This piece joins a small rover's backbone tube to one axle's suspension. Datum: x from the middle, y rearward from the axle, z up, with the tube's underside at z = 62.

- Tube: 40 wide, 30 high, along y. Two M4 screws come up through its top wall at x = 0, y = ±11; their key enters through 8 mm holes in the lower wall.
- Suspension: four 3 mm pins along y at x = ±27, z = 67 and 114. The arms' legs stand 42 apart (y = ±21).
- Dampers: eyes 5.8 wide at x = ±36, y = −38.5, z = 168, on 4 mm shoulder screws, 30 long, entered from the rear.
- On top: a case held by two 2.9 tapping screws at x = ±27, y = −20, z = 176.
- An 8 mm lead bundle passes at x = 0, resting at z = 141, and is tied here.

Worst load: 115 N along one damper. Dust and dew. Four a year.

One piece has to hold four pins, two dampers and a tube in line, and four a year pay for no mould. So it is printed in PA12.

It is a closed ring round the tube, with 4 mm sides, a 4 mm top and a 3 mm floor. The floor ties the two lower pins together. Two 10 mm holes in it pass the key to the M4 screws, which end in threaded inserts above the tube. The tube has 0.3 mm of play a side.

The ring is 41.5 mm long, which leaves 0.25 mm on each side between the arms' legs. Pin bores are 3.2 mm.

An 8 mm thick tower rises to z = 176. Bosses 11 mm across carry the damper screws 11.75 mm beyond its thickened head: 115 N × 11.75 mm / 128 mm³ = 11 MPa, low for PA12. A 20 mm window passes the leads, and a ledge with a lip keeps their tie on.

The part in build123d (millimetres):

```python
"""Bulkhead. A closed ring round the spine, with four pin bosses and the dampers' tower; its floor ties the lower pins together."""

from build123d import *

PIVOT_X, PIVOT_Z, PIVOT_RISE = 27, 67, 47
WISHBONE_GAP = 42
EYE_D = 10
PIN_BORE = 3.2
SIDE_PLAY = 0.25
DAMPER_TOP = (36, 168)
DAMPER_Y = 38.5
TOWER_PIN_L, TOWER_PIN_BORE = 30, 4.2  # the damper's upper pin passes the tower from behind, where a key reaches it
SPINE_W = 40
SPINE_H = 30
SPINE_Z = 62
SPINE_TOP = SPINE_Z + SPINE_H
SPINE_BOLT, SPINE_ACCESS = 11, 8  # screws bear on the upper wall, through holes in the lower one
TOWER_TOP, TOWER_T, WINDOW_D, BULKHEAD_TIE = 176, 8, 20, 3
LEDGE, LEDGE_TOP = (8, 9, 4), 141  # the leads pass each tower's window, tied to a ledge
UNIT_EARS = 27
UNIT_Y = -20
PILOT = 2.3
M4_INSERT = (5, 8)
PRINT_PLAY = 0.3  # a side, where a printed piece slips over or into another
UP = Align.CENTER, Align.CENTER, Align.MIN
Y = Vector(0, 1, 0)
Z = Vector(0, 0, 1)
SIDES = 1, -1


def facing(at, way, across=None):
    """A place whose z points along way."""
    return Plane(origin=at, x_dir=across, z_dir=way).location


def block(xs, ys, zs, mode=Mode.ADD):
    """A box between its limits, in the open part."""
    with Locations(tuple(sum(limits) / 2 for limits in (xs, ys, zs))):
        Box(*(abs(b - a) for a, b in (xs, ys, zs)), mode=mode)


def boss(d, height, way, *places, mode=Mode.ADD):
    """Round bosses from each place along way, in the open part."""
    with Locations(*[facing(at, way) for at in places]):
        Cylinder(d / 2, height, align=UP, mode=mode)


def holes(d, depth, way, *places):
    boss(d, depth, way, *places, mode=Mode.SUBTRACT)


BULKHEAD_BOLTS = [(0, side * SPINE_BOLT) for side in SIDES]

half, inside = WISHBONE_GAP / 2 - SIDE_PLAY, SPINE_W / 2 + PRINT_PLAY
upper, (eye_x, eye_z) = PIVOT_Z + PIVOT_RISE, DAMPER_TOP
pins = [(side * PIVOT_X, z) for side in SIDES for z in (PIVOT_Z, upper)]
wide, long, thick = LEDGE
ledge_end, floor = TOWER_T + long - half, SPINE_Z - 2 * PRINT_PLAY - BULKHEAD_TIE
with BuildPart() as bulkhead:
    with BuildSketch(Plane.XZ):
        with Locations((0, floor)):
            Rectangle(2 * inside + 8, upper - floor, align=(Align.CENTER, Align.MIN))
        with Locations((0, SPINE_TOP)):
            Rectangle(2 * inside, SPINE_H + 2 * PRINT_PLAY, align=(Align.CENTER, Align.MAX), mode=Mode.SUBTRACT)
        with Locations((0, SPINE_TOP + 4)):
            Rectangle(2 * inside, upper, align=(Align.CENTER, Align.MIN), mode=Mode.SUBTRACT)
        with Locations(*pins):
            Circle(EYE_D / 2)
    extrude(amount=half, both=True)
    with BuildSketch(Plane.XZ.offset(half)):
        edge = [(inside + 2, SPINE_TOP), (inside + 2, upper), (PIVOT_X, upper + 20), (eye_x + 6, eye_z - 6), (eye_x + 6, TOWER_TOP)]
        Polygon(*edge, *[(-x, z) for x, z in edge[::-1]], align=None)
        with Locations((0, LEDGE_TOP - 1 + WINDOW_D / 2)):
            Circle(WINDOW_D / 2, mode=Mode.SUBTRACT)
    extrude(amount=-TOWER_T)
    block((-wide / 2, wide / 2), (-half, ledge_end), (LEDGE_TOP - thick, LEDGE_TOP))
    block((-wide / 2, wide / 2), (ledge_end - 2, ledge_end), (LEDGE_TOP - thick - 2, LEDGE_TOP))  # keeps the tie on
    block((-eye_x - 6, eye_x + 6), (-half - 6, -half), (eye_z - 6, TOWER_TOP))
    eyes = [(side * eye_x, 3 - DAMPER_Y, eye_z) for side in SIDES]
    boss(EYE_D + 1, TOWER_PIN_L - 6, Y, *eyes)
    boss(11, 12, Z, *[(x, y, SPINE_TOP) for x, y in BULKHEAD_BOLTS])
    holes(TOWER_PIN_BORE, TOWER_PIN_L, Y, *eyes)
    holes(M4_INSERT[0], 12, Z, *[(x, y, SPINE_TOP) for x, y in BULKHEAD_BOLTS])
    holes(SPINE_ACCESS + 2, BULKHEAD_TIE, Z, *[(x, y, floor) for x, y in BULKHEAD_BOLTS])
    holes(PIN_BORE, 2 * half, Y, *[(x, -half, z) for x, z in pins])
    holes(PILOT, 9, -Z, *[(side * UNIT_EARS, UNIT_Y, TOWER_TOP) for side in SIDES])

result = bulkhead.part
```
